This cover closes the battery opening under a small robot's tubular body and forms its ribbed belly, with eight even ribs across it. Take the tube's axis as x, its middle as zero and z up. The tube is 53 mm in diameter and ends at x = ±63.5, where flared collars begin. The opening is 58 mm long and 41 mm wide. Screw heads at x = ±48.7, sunk in the tube's underside, must be hidden too.

M3 threaded inserts face down at x = ±35.4, z = -24, behind 45 degree conical holes that measure 11.6 mm at the tube's surface. Three 14.3 mm cells of 23 g lie along x, centred at y = 0, z = -19.1 and y = ±13, z = -11.7, and only the cover keeps them in. The floor is at z = -46. Staff remove it often; 50 are needed a year.

The cover is a 2 mm shell on the outside of the tube, 126.4 mm long, so it clears the collars and hides the screw heads sunk in the tube. The opening's edges lie 50.7 degrees from straight down. The shell reaches 53, which leaves about 1 mm of overlap.

Two 45 degree cones centre it in the tube's holes. They stop 0.2 mm short of the inserts, so the M3 screws pull the shell onto the tube instead of bottoming. The heads sink 0.3 mm below the surface.

The side cells lie higher than the middle one, so two saddles, 3 mm thick, rise to 0.15 mm under them. The middle cell needs none: the shell passes 0.25 mm below it.

It is printed in ABS, standing on end. The ribs, 1 mm high, and the ends of the saddles slope at about 45 degrees, so they need no support.

The model, in build123d:

```python
"""Hatch."""

from build123d import *

SLIDE = 0.15
TUBE_R = 26.5
HATCH_T, HATCH_L, HATCH_HALF_ANGLE = 2, 126.4, 53
RIBS, RIB_PITCH, RIB_H, RIB_BASE, RIB_TIP = 8, 17.7, 1, 2.5, 0.6
HATCH_SCREW_X, HATCH_SEAT_Z, HATCH_BOSS_D = 2 * RIB_PITCH, -24, 6.4
HATCH_DRAW = 0.2  # the bosses end short of the inserts, so the screws pull the hatch onto the tube
SADDLE_W, SADDLE_L = 3, 36
CELL_D = 14.3
SIDE_CELL = (13, -11.7)
M3_CLEAR = 3.4
M3_SINK = 6.8
HEAD_SUNK = 0.3
HATCH_HEAD_Z = -(TUBE_R + HATCH_T) + HEAD_SUNK
DOWN = (Align.CENTER, Align.CENTER, Align.MAX)


def hatch_bosses(grow=0):
    """The two cones by which the hatch centres itself in the tube."""
    with BuildPart() as cones:
        with Locations(*[(x, 0, HATCH_SEAT_Z - HATCH_DRAW + grow) for x in (-HATCH_SCREW_X, HATCH_SCREW_X)]):
            Cone(HATCH_BOSS_D / 2 + 3 + 2 * grow, HATCH_BOSS_D / 2 + grow, 3 + grow, align=DOWN)
    return cones.part


outer = TUBE_R + HATCH_T
with BuildPart() as hatch:
    with BuildSketch(Plane.XY.rotated((-90 - HATCH_HALF_ANGLE, 0, 0))):
        with Locations((0, TUBE_R + HATCH_T / 2)):
            Rectangle(HATCH_L, HATCH_T)
        with Locations((0, outer)), GridLocations(RIB_PITCH, 0, RIBS, 1):
            Polygon((-RIB_BASE / 2, 0), (RIB_BASE / 2, 0), (RIB_TIP / 2, RIB_H), (-RIB_TIP / 2, RIB_H), align=None)
    revolve(axis=Axis.X, revolution_arc=2 * HATCH_HALF_ANGLE)
    # Saddles under the side cells
    low, high = -TUBE_R + 2.4, SIDE_CELL[1] - CELL_D / 2 - SLIDE
    for y in (-SIDE_CELL[0], SIDE_CELL[0]):
        with BuildSketch(Plane.XZ.offset(-y)):
            with Locations((0, low)):
                Trapezoid(SADDLE_L, high - low, 45, align=(Align.CENTER, Align.MIN))
        extrude(amount=SADDLE_W / 2, both=True)
    # Screw bosses
    add(hatch_bosses())
    with Locations(*[Pos(x, 0, HATCH_HEAD_Z) * Rot(180, 0, 0) for x in (-HATCH_SCREW_X, HATCH_SCREW_X)]):
        CounterSinkHole(M3_CLEAR / 2, M3_SINK / 2, 6, 90)

result = hatch.part
```
